Nine leads run up the left cheek of a robot's shoulder. They must be held there, so that the waist twists them only below this point and the shoulder only above it. The same part supports a side cover.

Positions are from the waist axis and bench top: x forward, y left, z up.

- Mounting pad: face at y 39.5, with captive M4 nuts at x −47, −17 and 13, z 242.5. The slot round it runs from x −51.2 to 17.1 and is 11 mm high.
- Leads: upright, centred at x −2, y 47, in a split rubber grommet 15 mm across and 6 mm long. A saddle on the pad, 14 mm wide, 4 mm high and 5.8 mm long (z 239.6 to 245.4), supports its other side.
- Cover: two M3 screws along y at z 243.5. Its seats are at x −2, y 73.2, and x −31.5, y 65.7.
- No drive load; handling knocks on the cover.
- Dry, enclosed; 100 per year. Removable for cable repairs.

This is a clamp and two cover posts in one, lightly loaded and awkward to machine. I print it in ASA, lying on its side, so that the layers run along the posts and a knock on the cover doesn't part them.

A 5 mm strip, 67.4 × 10 mm, fits the slot and takes the three M4 screws. Over the leads it rises into an arch with a 14.4 mm round seat. That squeezes the 15 mm grommet by 0.6 mm against the saddle, and so grips the leads without a sharp edge. The seat is 6.2 mm long. At both ends the opening narrows to 11 mm, and these lips keep the grommet from creeping out along the leads.

The two posts, each 8 × 10 mm, end at the cover's seats and hold M3 brass inserts, which stand repeated opening. One post grows out of the arch, the other out of the strip.

The part in build123d (millimetres):

```python
"""Cable bridge."""

from build123d import *

CLEAR = {2.5: 2.9, 3: 3.4, 4: 4.5}  # clearance holes
PLAY = 0.1
WALL = 3
COVER_FLOOR = 2.3
GROMMET_L = 6
SLOT_TRAVEL = 2.4
FORK_COVER_SCREWS = [((-2, 243.5), 75.5), ((-31.5, 243.5), 68), ((11, 178.7), 77)]  # place; y of the seat under the head
NUT_TRAPS, BRIDGE_Y, BRIDGE_T = [(x, 242.5) for x in (-47, -17, 13)], 39.5, 5
BRIDGE_WAY = (-2, 47)
BRIDGE_SEAT = 14.4
BRIDGE_LIP = 11
ADD = Mode.ADD
CUT = Mode.SUBTRACT
WAY = {"x": (1, 0, 0), "y": (0, 1, 0), "z": (0, 0, 1)}


def plane(axis, at):
    """The sketch plane square to an axis: its coordinates are (y, z), (x, z) or (x, y)."""
    return {"x": Plane.YZ.offset(at), "y": Plane.XZ.offset(-at), "z": Plane.XY.offset(at)}[axis]


def pad(sketch, axis, a, b, mode=ADD):
    """Extrudes a sketch along an axis, from a to b."""
    extrude(plane(axis, min(a, b)) * sketch, amount=abs(b - a), dir=WAY[axis], mode=mode)


def bosses(spots, d, axis, a, b, mode=ADD):
    with BuildSketch() as rounds:
        with Locations(*spots):
            Circle(d / 2)
    pad(rounds.sketch, axis, a, b, mode)


def holes(spots, d, axis, a, b):
    bosses(spots, d, axis, a, b, CUT)


def block(x, y, z, mode=ADD):
    """A box between two values on each axis."""
    with Locations((sum(x) / 2, sum(y) / 2, sum(z) / 2)):
        Box(abs(x[1] - x[0]), abs(y[1] - y[0]), abs(z[1] - z[0]), mode=mode)


def outline(points, radius=0):
    with BuildSketch() as shape:
        with BuildLine():
            Polyline(*points, close=True)
        make_face()
        if radius:
            fillet(shape.vertices(), radius)
    return shape.sketch


def insert_holes(spots, d, axis, face, way, depth):
    """For heat-set inserts, in a face that looks that way."""
    holes(spots, d + 1, axis, face, face - way * depth)


def slots(spots, d, angle=0, travel=SLOT_TRAVEL, mode=CUT):
    with Locations(*spots):
        SlotCenterToCenter(travel, d, rotation=angle, mode=mode)


(x0, z), _, (x1, _) = NUT_TRAPS
foot, top = BRIDGE_Y + BRIDGE_T, BRIDGE_WAY[1] + BRIDGE_SEAT / 2 + WALL
with BuildPart() as bridge:
    pad(outline([(x0 - 3.7, BRIDGE_Y), (x1 + 3.7, BRIDGE_Y), (x1 + 3.7, foot), (x1 - 4, foot), (x1 - 4, top), (-13, top), (-13, foot), (x0 - 3.7, foot)]), "z", z - 5, z + 5)
    for d, half in ((BRIDGE_LIP, 5), (BRIDGE_SEAT, GROMMET_L / 2 + PLAY)):
        with BuildSketch() as arch:
            slots([(BRIDGE_WAY[0], BRIDGE_WAY[1] - 5)], d, 90, 10, ADD)
        pad(arch.sketch, "z", z - half, z + half, CUT)
    for (x, post_z), y in FORK_COVER_SCREWS[:2]:
        block((x - 4, x + 4), (top - 1 if x > -13 else foot - 1, y - COVER_FLOOR), (z - 5, z + 5))
        insert_holes([(x, post_z)], 3, "y", y - COVER_FLOOR, 1, 6)
    holes(NUT_TRAPS, CLEAR[4], "y", BRIDGE_Y, foot)

result = bridge.part
```
